The high end of a tabletop ball game needs a wall that ties the two sides together and carries one edge of the playfield. People also lift the game by it, with up to 20 N. Take x from the middle and heights from the lower edge.

The side walls stand 284 mm apart and are 45 high. Each has a housing for this wall, 3 deep and 8.2 wide, open at the bottom and end, that rises to 40.5 and ends in corners of 2 mm radius. Pins of 1.2 × 20 come through the sides at heights 8 and 30, in the middle of the housing's width. The playfield brings a tongue 6 thick and 2.8 long at heights 18 to 24, along the whole inner face. A 3 mm bottom panel is screwed on from below with 2 × 16 screws at x ±60.

It will stand in heated rooms. Plan for 10,000 a year.

The housings settle the thickness: 8 mm, with 0.2 mm of play. Pine strip does, since lifting the game loads it with only 20 N. It is planed, routed, drilled and painted.

The wall is 45 mm high, level with the sides. Its end tongues are 3 mm long but only 36 mm high, so a 9 mm shoulder covers the top of each housing and the joint looks plain from above. A radius of 2.5 mm at the tongue's root and the housing's 2 mm corner together need 4.5 mm, exactly the height left above the tongue.

The playfield's groove is 6.2 mm wide and 3 mm deep, which leaves 5 mm behind it. Pin pilots, 1 mm across and 10 mm deep, enter the ends above and below that groove. The bottom's screws have 1.2 mm pilots, 14 mm deep, that stop 4 mm short of it. Pilots matter here, as thin pine splits near its ends.

The part in OpenSCAD (millimetres):

```openscad
// Far wall.

$fn = 96;

FIT = 0.2;  // of wood in grooves and housings
ROOT_R = 2.5;
WIDTH = 300;
WALL = 8;
HEIGHT = 48;
INSIDE = WIDTH / 2 - WALL;
BOTTOM_T = 3;
CHANNEL_H = 15;
FIELD_T = 9;
TONGUE_T = 6;  // the playfield's edge is rebated to this, measured from its face, since plywood varies
GROOVE_Y = CHANNEL_H + FIELD_T - TONGUE_T;  // up a wall
WALL_H = HEIGHT - BOTTOM_T;
HOUSING = 3;  // depth of grooves and housings
SHOULDER = 9;  // how far the tongues stop under the top
FAR_PINS = [8, 30];
END_SCREWS_X = [-60, 60];
PIN_PILOT = 1;
PILOT_DEPTH = 10;
RIM_SCREW_L = 16;
RIM_SCREW_PILOT = 1.2;
RIM_SCREW_DEPTH = RIM_SCREW_L - BOTTOM_T + 1;
eps = 0.01;

// Blind pilot holes, drilled along +z turned by the given angles.
module pilots(points, turn, depth = PILOT_DEPTH, d = PIN_PILOT) {
    for (point = points)
        translate(point)
            rotate(turn)
                translate([0, 0, -eps])
                    cylinder(d = d, h = depth + eps);
}

// For the bottom's screws, in a wall's lower edge.
module edge_pilots(places) {
    pilots([for (x = places) [x, 0, WALL / 2]], [-90, 0, 0], RIM_SCREW_DEPTH, RIM_SCREW_PILOT);
}

// A board between the side walls, with a tongue and nail pilots at each end.
module cross_piece(height, pins) {
    end = INSIDE + HOUSING;
    tongue_top = height - SHOULDER;

    difference() {
        linear_extrude(WALL)
            offset(r = -ROOT_R) offset(delta = ROOT_R) {
                translate([-INSIDE, 0]) square([2 * INSIDE, height]);
                translate([-end, 0]) square([2 * end, tongue_top]);
            }
        for (side = [-1, 1])
            pilots([for (h = pins) [side * end, h, WALL / 2]], [0, -side * 90, 0]);
    }
}

// the playfield's groove
module groove() {
    translate([-WIDTH / 2, GROOVE_Y, WALL - HOUSING])
        cube([WIDTH, TONGUE_T + FIT, HOUSING + eps]);
}

difference() {
    cross_piece(WALL_H, FAR_PINS);
    groove();
    edge_pilots(END_SCREWS_X);
}
```
